A 28 mm square stepper hangs behind a rotary stage on three posts; this piece joins them and also carries the connector. Millimetres from the motor axis, depth measured forward from the motor's face.
- Motor: 22 pilot, 2 high. Long M2 screws come through it at (11.5, 11.5), (11.5, -11.5) and (-11.5, -11.5), and reach 4.5 past its face.
- Posts: 6 across, at (-9, 7.5), (9, 7.5) and (9, -7.5), ending at depth 7, with M2.5 threads for 6 long cap screws put in from the motor side.
- A 13 mm coupling turns on the axis, up to depth 3.
- Connector bracket: seat 3.5 behind the motor's face, beside the motor; M2 at (-17.2, 0.5) and (-17.2, -5.5).
- Stage planes at y 14.6 and -20.4 must stay clear.
- Motor torque 0.078 N m, mass 0.11 kg; 400 a year.

The motor must line up with a coupling, so the pilot bore and every through hole are milled from the motor side in one set-up. Only the post seats follow from the other. They decide where the motor sits on its posts, so for them the plate is picked up by the centre bore and one post-screw hole. The material is 6061-T6, anodised.

The post screws sit close to the pilot, and their heads cut into its recess. They are therefore sunk 4.7 mm: a 2.5 mm head then ends level with the recess floor, 0.2 mm clear of the pilot. With post seats 1 mm deep, a thickness of 8 mm leaves 2.3 mm under each head. The seats locate the posts sideways, so the screws only clamp.

The centre bore is 14.5 mm, 0.75 mm clear of the coupling all round. The M2 threads are 5.2 mm deep for the 4.5 mm that arrives.

On the table's side the plate extends 6 mm past the motor. A boss there, 3.5 mm high and 0.3 mm off the motor's flank, brings the connector's seat to its level.

CAD program (FreeCAD, mm):

```python
"""Motor plate.

z = 0 is the face toward the stage, and z runs toward the motor, whose face is at z = 8: the brief's depth is 8 - z.
The motor axis is x = y = 0; x points away from the table, y up.
"""

import math
import FreeCAD as App
import Part
from FreeCAD import Vector

PITCH = {2: 0.4, 2.5: 0.45, 3: 0.5}
CLEARANCE = {2: 2.2, 2.5: 2.7, 2.6: 2.9, 3: 3.4}
COUNTERBORE = {2.5: 4.8, 3: 5.8}
DRILL_POINT = 140
SMALL_EDGE = 0.2
DRIVE_W = 28
STUD_DX, STUD_DY = 9, 7.5                  # posts (standoffs), from the motor axis
STANDOFFS = [(-STUD_DX, STUD_DY), (STUD_DX, STUD_DY), (STUD_DX, -STUD_DY)]
STANDOFF_D = 6
STANDOFF_SEAT = 1
PLATE_T, PLATE_HALF, PLATE_LEDGE = 8, 14, 6
PLATE_BORE, PLATE_SINK, PLATE_TAP = 14.5, 4.7, 5.2
BOSS_T, BOSS_Y, BOSS_GAP, BOSS_TAP = 3.5, (-8.5, 3.5), 0.3, 4.7                          # carries the connector bracket
BRACKET_SCREWS = [(-17.2, 0.5), (-17.2, -5.5)]
MOTOR_W = 28
MOTOR_HOLES = 23
MOTOR_PILOT_D = 22
MOTOR_PILOT_T = 2
MOTOR_SCREWS = [(i * MOTOR_HOLES / 2, j * MOTOR_HOLES / 2) for i, j in ((-1, 1), (1, 1), (1, -1), (-1, -1))]
TIE_SCREW, *MOUNT_SCREWS = MOTOR_SCREWS    # the motor's own screw, which takes the earth lug, and three M2 that pass through it into the plate
DOWN = Vector(0, 0, -1)


def tap_drill(m):
    return round(m - PITCH[m], 2)


def core_depth(m, depth):
    """The core hole goes on under the tap."""
    return round(depth + 1.5 * PITCH[m] + 0.05, 2)


def point_length(d):
    return d / 2 / math.tan(math.radians(DRILL_POINT / 2))


def outline(corners, z=0):
    """A polygon from corners (x, y), at the level z."""
    points = [Vector(x, y, z) for x, y in corners]
    return Part.Face(Part.makePolygon(points + points[:1]))


def tapped_hole(m, depth, x, y, z):
    """A blind metric thread over its core hole."""
    core, floor = tap_drill(m), core_depth(m, depth)
    thread = Part.makeCylinder(m / 2, depth, Vector(x, y, z), DOWN)
    drill = Part.makeCylinder(core / 2, floor, Vector(x, y, z), DOWN)
    point = Part.makeCone(core / 2, 0, point_length(core), Vector(x, y, z - floor), DOWN)
    return thread.multiFuse([drill, point])


def counterbore_hole(radius, bore_radius, bore_depth, x, y):
    """A hole through the plate, counterbored from the motor's side."""
    top = Vector(x, y, PLATE_T)
    hole = Part.makeCylinder(radius, PLATE_T, top, DOWN)
    return hole.fuse(Part.makeCylinder(bore_radius, bore_depth, top, DOWN))


def rectangle(x0, x1, y0, y1):
    return [(x0, y0), (x1, y0), (x1, y1), (x0, y1)]


def clipped(x0, x1, y0, y1, c):
    """A rectangle with chamfered corners."""
    return [(x0 + c, y0), (x1 - c, y0), (x1, y0 + c), (x1, y1 - c), (x1 - c, y1), (x0 + c, y1), (x0, y1 - c), (x0, y0 + c)]


PLATE_EDGE = -DRIVE_W / 2 - PLATE_LEDGE
PLATE_OUTLINE = clipped(PLATE_EDGE, DRIVE_W / 2, -PLATE_HALF, PLATE_HALF, SMALL_EDGE)
PLATE_BOSS = rectangle(PLATE_EDGE, -MOTOR_W / 2 - BOSS_GAP, *BOSS_Y)
PLATE_RECESS, PLATE_SEAT_D, PLATE_PILOT_D = MOTOR_PILOT_T + 0.2, STANDOFF_D + 0.1, MOTOR_PILOT_D + 0.04

plate = outline(PLATE_OUTLINE).extrude(Vector(0, 0, PLATE_T))
plate = plate.makeChamfer(SMALL_EDGE, [e for e in plate.Edges if e.CenterOfMass.z < 0.001])
boss = outline(PLATE_BOSS, PLATE_T).extrude(Vector(0, 0, BOSS_T))
plate = plate.fuse(boss).removeSplitter()

holes = [counterbore_hole(PLATE_BORE / 2, PLATE_PILOT_D / 2, PLATE_RECESS, 0, 0)]     # NEMA 11 pilot
for x, y in STANDOFFS:
    holes.append(counterbore_hole(CLEARANCE[2.5] / 2, COUNTERBORE[2.5] / 2, PLATE_SINK, x, y))
for x, y in MOUNT_SCREWS:
    holes.append(tapped_hole(2, PLATE_TAP, x, y, PLATE_T))
for x, y in STANDOFFS:
    holes.append(Part.makeCylinder(PLATE_SEAT_D / 2, STANDOFF_SEAT, Vector(x, y, 0)))
for x, y in BRACKET_SCREWS:
    holes.append(tapped_hole(2, BOSS_TAP, x, y, PLATE_T + BOSS_T))
for hole in holes:
    plate = plate.cut(hole)

result = plate.removeSplitter()
Part.show(result)
```
